- Sliding column that carries a cutting torch up and down; 300 a year, in grit and spatter.
- Heights are from its lower end.
- It runs in two open bushings of 20 bore: one with balls, which sweeps heights 39 to 187, and one with a soft PTFE liner, which sweeps 115 to 263. Balls must meet no hole; the liner may cross holes with eased edges.
- A support with a round saddle lies along its back. Three M4 cap screws, heads 7 across and 4 high, come from the front at 33, 207 and 265.
- At height 10 a torch hub, 26 across, is drawn against the front by an M6 screw from behind, its seat 5 in front of the axis.
- The torch pulls forward with about 66 N at the upper bushing.

The ball bushing needs a hard, ground surface, so I start from 20 mm hardened shafting, cut to 290. That reaches 25 mm past the top screw. Everything else is cut with carbide in V-blocks.

The screw heads must lie below the running surface. Each has an 8 mm counterbore, 7 deep, so a 4 mm head ends 3 mm under the surface. The mouths are countersunk to 10, because a sharp edge would shave the PTFE liner. The lowest mouth then ends at height 38 and the next begins at 202. The balls run from 39 to 187, so they never meet a hole, though at the bottom only 1 mm is spare.

For the hub I mill a flat 5 mm in front of the axis, 24 long. The hub reaches up to 10 + 13 = 23, so it clears the step. The flat is 17.3 wide, enough to seat the hub square. A 6.6 mm hole takes the M6 screw.

Left sharp, both ends and the rim of the step above the flat would cut the PTFE liner as the column is slid into its bushings. So each end has a 1 mm chamfer at 45 degrees, and the step's rim one of 0.5 mm. That one ends at height 24.5, clear of the lowest mouth, which begins at 28.

The part in FreeCAD (millimetres):

```python
"""Lifter shaft."""

import FreeCAD as App
import Part
from FreeCAD import Vector

BACK = Vector(0, 1, 0)
CLEAR = {3: 3.4, 4: 4.5, 5: 5.5, 6: 6.6}
LIFT_CBORE_D = 8
SHAFT_D, SHAFT_L, SHAFT_Z, SHAFT_CBORE, SHAFT_SINK, SHAFT_FLAT, SHAFT_FLAT_L = 20, 290, 72, 7, 10, 5, 24
SHAFT_HOLES = (33, 207, 265)  # between the first two the ball track is unbroken
CLAMP_Z = 82
SHAFT_LEAD, STEP_LEAD = 1, 0.5  # chamfers on the ends and on the step's rim, which spare the liner as the shaft is slid in
OVER = 1  # how far the cutters run past the faces they open


def bore(d, y, z, depth):
    """Cutter for a hole that starts at y and runs back, open at its mouth."""
    return Part.makeCylinder(d / 2, depth + OVER, Vector(0, y - OVER, z), BACK)


SWIVEL_Z = CLAMP_Z - SHAFT_Z

# what is milled away: the cone leaves the step standing, with its rim chamfered
flat = Part.makeBox(2 * SHAFT_D, SHAFT_D - SHAFT_FLAT, SHAFT_FLAT_L + 2 * STEP_LEAD, Vector(-SHAFT_D, -SHAFT_D, 0))
flat = flat.cut(Part.makeCone(SHAFT_D / 2 - STEP_LEAD, SHAFT_D / 2 + STEP_LEAD, 2 * STEP_LEAD, Vector(0, 0, SHAFT_FLAT_L)))

part = Part.makeCylinder(SHAFT_D / 2, SHAFT_L)
part = part.makeChamfer(SHAFT_LEAD, [e for e in part.Edges if isinstance(e.Curve, Part.Circle)])
part = part.cut(flat)

for z in SHAFT_HOLES:
    # counterbores
    part = part.cut(bore(LIFT_CBORE_D, -SHAFT_D / 2, z, SHAFT_CBORE))
    # the chamfers spare the bushing's liner
    sink_depth = (SHAFT_SINK - LIFT_CBORE_D) / 2
    part = part.cut(Part.makeCone(SHAFT_SINK / 2 + OVER, LIFT_CBORE_D / 2, sink_depth + OVER,
                                  Vector(0, -SHAFT_D / 2 - OVER, z), BACK))
    # shaft screws
    part = part.cut(bore(CLEAR[4], SHAFT_CBORE - SHAFT_D / 2, z, SHAFT_D - SHAFT_CBORE + OVER))

# swivel screw
part = part.cut(bore(CLEAR[6], -SHAFT_FLAT, SWIVEL_Z, SHAFT_D / 2 + SHAFT_FLAT + OVER))

result = part.removeSplitter()
Part.show(result)
```
